This part carries the travel motor of a rail dolly beside the wheel that it drives by toothed belt. It lies on a flat aluminium face. With the wheel's axle as origin, an 8 mm stud passes through at (0, 0) and is clamped up by the wheel's spacer; the face also has an M6 thread at (-34.4, -6.7). The motor's axis stands at (79, 0) and must move 1.5 mm either way along x to tension the belt. The motor weighs 1.4 kg, stands with its axis at 45° to the vertical and is 57 mm in diameter, with a 28 mm pilot and four M4 threads on a 43 mm circle, two of them on the x axis. A belt guard is held by M4 screws at (50, -8) and (94, 15). The motor gives 1.7 N·m through a pulley of 12.7 mm pitch radius, with the belt 11 mm from the part's middle. 120 a year, indoors.

Everything mounts on one plane, so a flat plate does the job: laser-cut from 5 mm S235 and powder coated. Steel of that thickness also takes the guard's M4 threads directly.

The stud and one M6 screw, 35 mm apart, stop the plate from turning under belt pull. The motor's torque takes 1.7 / 0.0127 = 134 N from the belt; with the slack run kept tight, both runs together pull the shaft with about 1.5 times that, 200 N. At 11 mm from the plate's middle this bends the plate with 2.2 N·m. The motor's weight adds 1.4 × 9.81 × cos 45° × 0.079 = 0.8 N·m the same way. The sum, 3.0 N·m, gives about 33 MPa at the axle hole, the narrowest section between motor and axle; S235 yields at 235 MPa.

For tensioning, the pilot hole and the screw holes above and below it are slots with 3 mm between end centres. The two screws on the x axis share one long slot that runs through the pilot's opening. The plate is 59 mm wide behind the motor and narrows toward the axle, with 8 mm corner radii.

The model, in build123d:

```python
"""Drive plate."""

import math
from functools import cache
from build123d import *

BELT_CENTRES = 79
BELT_SLANT = 11
DRIVE_PLATE_T = 5
DRIVE_PLATE_SCREW = 35
TENSION = 3
GUARD_POSTS = ((50, -8), (94, 15))
SERVO_D = 57
SERVO_PCD = 43
SERVO_PILOT = 28
CLEAR = {3: 3.4, 4: 4.5, 5: 5.5, 6: 6.6, 8: 9, 10: 11}


def polar(r, angle):
    return r * math.cos(math.radians(angle)), r * math.sin(math.radians(angle))


DRIVE_PLATE_FIX = Pos(*polar(DRIVE_PLATE_SCREW, 180 + BELT_SLANT), 0)


class Bore(BasePartObject):
    """A round cut from z = 0 downward: rows of (diameter, depth)."""

    def __init__(self, *rows):
        points = [(0, 0, -rows[0][1]), *[(d / 2, 0, -depth) for d, depth in rows if d], (0, 0, -rows[-1][1])]
        super().__init__(Solid.revolve(Face(Wire.make_polygon(points)), 360, Axis.Z), mode=Mode.SUBTRACT)


def plain_hole(d, depth):
    Bore((d, 0), (d, depth))


@cache
def make_drive_plate():
    """Carries the travel motor on slots that tension the belt"""
    far, half = BELT_CENTRES + SERVO_D / 2 + 5, SERVO_D / 2 + 1
    with BuildPart() as plate:
        with BuildSketch() as outline:
            Polygon((-46, -18), (35, -18), (50, -half), (far, -half), (far, half), (50, half), (35, 16), (-46, 8), align=None)
            fillet(outline.vertices(), 8)
            Circle(8.4 / 2, mode=Mode.SUBTRACT)
            with Locations(DRIVE_PLATE_FIX):
                Circle(CLEAR[6] / 2, mode=Mode.SUBTRACT)
            with Locations((BELT_CENTRES, 0)):
                SlotCenterToCenter(TENSION, SERVO_PILOT + 0.4, mode=Mode.SUBTRACT)
                SlotCenterToCenter(SERVO_PCD + TENSION, CLEAR[4], mode=Mode.SUBTRACT)
                with GridLocations(0, SERVO_PCD, 1, 2):
                    SlotCenterToCenter(TENSION, CLEAR[4], mode=Mode.SUBTRACT)
        extrude(amount=DRIVE_PLATE_T)
        with Locations(*[(*post, DRIVE_PLATE_T) for post in GUARD_POSTS]):
            plain_hole(4, DRIVE_PLATE_T)  # tapped M4
    return plate.part


result = make_drive_plate()
```
